- Covers the air inlet on the side of a control box worn at the lower back.
- Datum: the box's top, and the outer face of its lid.
- Box side: 135 mm high and 72 mm deep, with its upper and lower edges rounded to 6 mm. The lid's seam lies 2.5 mm from the datum face and must stay accessible.
- Inlet: 40 x 40 mm, centred 88 mm below the top and 40 mm from the lid's face.
- Fixing points in the box: 2.3 mm pilot holes, 25 and 55 mm from the lid's face, 62 and 114 mm below the top.
- A fan draws up to 11 m³/h through the inlet.
- Clothing and the wearer's arm may lie against it; fingers must stay out.
- 50 a year.

Cloth lying on a bare inlet would shut it, so the hood takes in air over a larger face and holds cloth off it.

Seven slots in the face, 78 x 4 mm, give about 2,160 mm², less 155 for the screw posts; the inlet has 1,600. At 11 m³/h the air moves through these seven alone at about 1.5 m/s. Ribs 1.5 mm high stand between the slots, and a sleeve rests on them instead of on the openings. But with slots in the face alone, cloth or an arm across the whole of it would leave only the ends of the channels between the ribs and a 1.7 mm gap at the box's rounded lower edge, together about 200 mm² or an eighth of the inlet, which would starve the fan. So the two walls toward the lid and toward the wearer each have 18 slots, 16 x 4 mm at a pitch of 6 mm: together 2,180 mm² that cloth on the face leaves open, and through which the air then moves at about 1.4 m/s.

The hood is a five-sided shell, 1.2 mm thick, 66 mm deep and 128 mm high, and stands 22 mm out from the box, or 23.5 mm over the ribs. It ends 6 mm from the lid's face, clear of the seam. Its top falls by 4 mm toward the outside.

I print it in PA12, which makes slots, ribs and posts in one piece without a mould. Four tubular posts let short screws sit deep inside, each on a 3 mm seat at the box.

CAD program (FreeCAD, mm):

```python
"""Air hood. The origin is the middle of the lid's top edge: x points out of the lid, z up, and the box's side lies at y = -67."""

import FreeCAD as App
import Part
from FreeCAD import Vector

CLEAR = {2.2: 2.5, 2.5: 2.9, 2.9: 3.3, 3: 3.4, 4: 4.5, 5: 5.5}  # clearance holes
BOX_W = 134
HOOD, HOOD_X, HOOD_Z, HOOD_WALL = 22, (-72, -6), (-7, -135), 1.2
LOUVRES, LOUVRE_PITCH, LOUVRE_W, LOUVRE_AT, LOUVRE_L, LOUVRE_RIB = 7, 6, 4, (-40, -88), 78, 1.5
END_LOUVRES, END_LOUVRE_AT, END_LOUVRE_L = 18, (-78, -73), 16  # in the walls toward lid and wearer; y and z of their middle
HOOD_HOLE = (-12, -88)
HOOD_SCREWS = [(x, z) for x in (-55, -25) for z in (-62, -114)]
LEFT = Vector(0, -1, 0)


def slot(centre, along, length, width, depth):
    """A slot with round ends, its long side along a unit vector, extruded by the vector depth."""
    r = width / 2
    a = along * (length / 2 - r)
    b = depth.cross(along).normalize() * r
    tip = along * (length / 2)
    p1, p2, p3, p4 = centre - a - b, centre + a - b, centre + a + b, centre - a + b
    edges = [
        Part.LineSegment(p1, p2).toShape(),
        Part.Arc(p2, centre + tip, p3).toShape(),
        Part.LineSegment(p3, p4).toShape(),
        Part.Arc(p4, centre - tip, p1).toShape(),
    ]
    return Part.Face(Part.Wire(edges)).extrude(depth)


def row(count, middle):
    """The places of a row of louvres or ribs about its middle."""
    return [middle + (k - (count - 1) / 2) * LOUVRE_PITCH for k in range(count)]


def post(d, left0, left1, at):
    """Cylinders that run to the left, from y = -left0 to y = -left1, at each x and z."""
    return [Part.makeCylinder(d / 2, left1 - left0, Vector(x, -left0, z), LEFT) for x, z in at]


(x0, x1), (top, bottom), side, wall = HOOD_X, HOOD_Z, BOX_W / 2, HOOD_WALL
face = side + HOOD


def block(inset):
    corners = [(-side, top - inset), (-face + inset, top - inset - 4), (-face + inset, bottom + inset), (-side, bottom + inset)]
    points = [Vector(x0 + inset, y, z) for y, z in corners]
    return Part.Face(Part.makePolygon(points + points[:1])).extrude(Vector(x1 - x0 - 2 * inset, 0, 0))


hood = block(0).cut(block(wall))

hood = hood.cut([
    slot(Vector(x, -face, LOUVRE_AT[1]), Vector(0, 0, 1), LOUVRE_L, LOUVRE_W, LEFT * -wall)
    for x in row(LOUVRES, LOUVRE_AT[0])
])

# air for the fan when cloth covers the face; cut through both walls before the posts stand between them
hood = hood.cut([
    slot(Vector(x0, END_LOUVRE_AT[0], z), Vector(0, 1, 0), END_LOUVRE_L, LOUVRE_W, Vector(x1 - x0, 0, 0))
    for z in row(END_LOUVRES, END_LOUVRE_AT[1])
])

# ribs between the louvres
hood = hood.fuse([
    slot(Vector(x, -face, LOUVRE_AT[1]), Vector(0, 0, 1), LOUVRE_L + 6, LOUVRE_RIB, LEFT * LOUVRE_RIB)
    for x in row(LOUVRES + 1, LOUVRE_AT[0])
])

hood = hood.fuse(post(8.4, side, face - 0.4, HOOD_SCREWS)).removeSplitter()
hood = hood.cut(post(6, side + 3, face + LOUVRE_RIB, HOOD_SCREWS))
hood = hood.cut(post(CLEAR[2.9], side, face, HOOD_SCREWS))
hood = hood.cut(post(3, face - wall, face, [HOOD_HOLE]))

result = hood.removeSplitter()
Part.show(result)
```
